- Two cups close the ends of the fixed core inside a motor wheel. One houses the motor's stator, the other a brake; one design must serve both. Heights are from the open face.
- Open face: sits on a plate with a spigot 85 mm across and 2 high, and three M5 screws on a radius of 51.
- Stator: 85 mm across, from 10 to 40 up; its leads reach 50.5. Brake: 76 mm across, from 2 to 39.
- Closed end: the axle's flange, 58 mm across, seats at 59 with six M5 screws on a radius of 21. Leads pass through the middle.
- Around it: a cover turns. From 14 up it is 50 mm from the axis, and its roof is 68 up; below 14 its wall stands 68 mm from the axis, but six screw bosses on it reach in to 59 mm. During assembly the core passes through a gear with a 115.4 mm bore.
- Load: 88 N m of torque, 25 N m of bending; motor heat.
- 800 a year.

Stator and spigot are both 85 mm across, so one bore of 85.05 does for both: it centres the cup on its plate, and holds the stator with room for a film of adhesive. At 40 mm it steps in to 83, and the stator stops there. The brake simply stands clear inside.

I turn the cup from 6061-T6 bar, which carries the stator's heat outward. Stator seat and flange are cut in one holding, so the motor runs true to the core.

The flange is 113 mm across and passes the gear's bore with 1.2 mm a side. The body is 91 mm, leaving a wall of 3 mm round the stator and about 5 mm to the turning cover.

The floor is 10 mm thick, with a recess 2 deep that centres the axle's flange. That leaves 8 mm for the M5 threads. At 88 N m each axle screw sees 88 / 0.021 / 6 = 700 N, which aluminium threads and the joint's friction can hold.

The model, in CadQuery:

```python
"""Core cup."""

import math
import cadquery as cq


def sin(degrees):
    return math.sin(math.radians(degrees))


def cos(degrees):
    return math.cos(math.radians(degrees))


CLEAR = {3: 3.2, 4: 4.5, 5: 5.5, 6: 6.6, 8: 9}  # clearance holes
GLUE = 0.05
STUB_Z = 83
STUB_FLANGE_D = 58
STUB_BOLT_R = 21
STUB_BOLTS = 6
GEAR_GAP = 28
CORE_D = 113
PLATE_T = 10
CUP_D, CUP_H, CUP_FLANGE_T, CUP_FLOOR, CUP_BORE, CUP_HOLE, CUP_BEVEL = 91, 61, 6, 10, 83, 26, 7
CUP_Z = GEAR_GAP / 2 + PLATE_T
CORE_POST_R = 51
STATOR_D = 85
STATOR_L = 30
STATOR_Z = 34
POST_ANGLES = (60, 180, 300)


def section(points):
    """Half section about z through (r, z) points."""
    return cq.Workplane("XZ").polyline(points).close()


def circle_of(radius, angles):
    return [(radius * cos(a), radius * sin(a)) for a in angles]


def evenly(count, start=0):
    return [start + 360 * k / count for k in range(count)]


STUB_BOLT_ANGLES = evenly(STUB_BOLTS)
STATOR_SEAT = STATOR_Z + STATOR_L - CUP_Z
CUP_OUTSIDE = [(CUP_D / 2 - CUP_BEVEL, CUP_H), (CUP_D / 2, CUP_H - CUP_BEVEL), (CUP_D / 2, CUP_FLANGE_T), (CORE_D / 2, CUP_FLANGE_T), (CORE_D / 2, 0)]
STATOR_SEAT_R = (STATOR_D + GLUE) / 2
CUP_INSIDE = [(STATOR_SEAT_R + 0.5, 0), (STATOR_SEAT_R, 0.5), (STATOR_SEAT_R, STATOR_SEAT), (CUP_BORE / 2, STATOR_SEAT), (CUP_BORE / 2, CUP_H - CUP_FLOOR), (CUP_HOLE / 2, CUP_H - CUP_FLOOR)]
CUP_RECESS = [(STUB_FLANGE_D / 2 + 0.4, CUP_H), (STUB_FLANGE_D / 2, CUP_H - 0.4), (STUB_FLANGE_D / 2, STUB_Z - CUP_Z), (CUP_HOLE / 2, STUB_Z - CUP_Z)]

cup = (
    section([*CUP_OUTSIDE, *CUP_INSIDE, *CUP_RECESS[::-1]])
    .revolve(360, (0, 0, 0), (0, 1, 0))
    .faces(">Z").workplane(origin=(0, 0, 0))
    .pushPoints(circle_of(CORE_POST_R, POST_ANGLES))
    .hole(CLEAR[5])
    .faces(">Z").workplane(origin=(0, 0, 0))
    .pushPoints(circle_of(STUB_BOLT_R, STUB_BOLT_ANGLES))
    .hole(5)  # M5
)

result = cup
```
